- The mounting face for exchangeable tools at the end of a robot arm.
- Datum: the tool face, on its axis; depths run toward the arm.
- Tool side, ISO 9409-1-50-4-M6: four M6 on a 50 mm circle at 45 degrees, 31.5 H7 recess, 63 mm boss, 6 H7 dowel hole on the bolt circle at 0.
- Arm side: a hub 82 mm across, its end face 12 mm deep. It has a 62 mm bore and six M3 threads, 5.5 mm deep, on a 72.5 mm circle, the first at 0. Screw heads inside the hub begin at 18 mm, and a lead crosses its bore from 14 mm.
- Tool: 3.5 kg; torque about the axis up to 36 Nm.
- Tools are changed by dealers, indoors.
- Make 200 a year.

The standard fixes the tool pattern, and what remains is how to hold the disc to the hub. It is turned from 6061-T6 and its holes are made on the mill.

The boss stands 6.5 mm above an outer rim 5.5 mm thick. Six countersunk M3 go through this rim, outside the boss, so they stay clear of any tool and can be reached once it is off. They hold about 6 × 2.2 kN × 0.15 × 0.036 m = 71 Nm by friction, against 36 Nm.

A 1.5 mm pilot centres the disc in the 62 mm bore and makes it 13.5 mm thick at the boss. That takes M6 threads 9.5 mm deep, blind, so no tool screw can reach the wiring behind. Recess and dowel hole are 6.2 mm deep.

The part in CadQuery (millimetres):

```python
"""Tool flange. The tool face is at z = 44 and looks along +z; z = 0 is the inner face of the wrist's output bearing."""

import cadquery as cq

WRIST_TO_FLANGE = 160
BARREL = 82  # outside of the housing
SLIP = 0.04
NECK = 116  # to z = 0 of the cartridge in the neck
TOOL_CIRCLE, TOOL_BOSS, TOOL_PROUD, TOOL_RECESS, TOOL_DEEP, TOOL_THICK, TOOL_PILOT = 50, 63, 6.5, 31.5, 6.2, 12, 62

TOOL_FACE = WRIST_TO_FLANGE - NECK
TOOL_BACK, TOOL_RIM = TOOL_FACE - TOOL_THICK, TOOL_FACE - TOOL_PROUD


def level(z):
    return cq.Workplane("XY", origin=(0, 0, z))


rim = (
    level(TOOL_BACK)
    .circle(BARREL / 2)
    .extrude(TOOL_RIM - TOOL_BACK)
    .faces(">Z").edges().chamfer(0.8)
    .faces("<Z").edges().chamfer(0.5)
)
pilot = (
    level(TOOL_BACK)
    .circle((TOOL_PILOT - SLIP) / 2)
    .extrude(-1.5)
    .faces("<Z").edges().chamfer(0.3)
)
boss = (
    level(TOOL_RIM)
    .circle(TOOL_BOSS / 2)
    .extrude(TOOL_PROUD)
    .copyWorkplane(level(TOOL_FACE))
    .hole(TOOL_RECESS, TOOL_DEEP)
    .faces(">Z").edges().chamfer(1)
)
flange = rim.union(pilot).union(boss)

# countersunk screws through the rim
flange = (
    flange.copyWorkplane(level(TOOL_RIM))
    .polarArray(72.5 / 2, 0, 360, 6)
    .cskHole(3.4, 6.72, 90)
)

# M6 threads, each with its pilot hole
flange = (
    flange.copyWorkplane(level(TOOL_FACE))
    .polarArray(TOOL_CIRCLE / 2, 45, 360, 4)
    .cboreHole(5, 6, 9.5, 11.5)
)

# reamed dowel hole
flange = (
    flange.copyWorkplane(level(TOOL_FACE))
    .pushPoints([(TOOL_CIRCLE / 2, 0)])
    .cboreHole(5.8, 6, TOOL_DEEP, TOOL_DEEP + 0.8)
)

result = flange
```
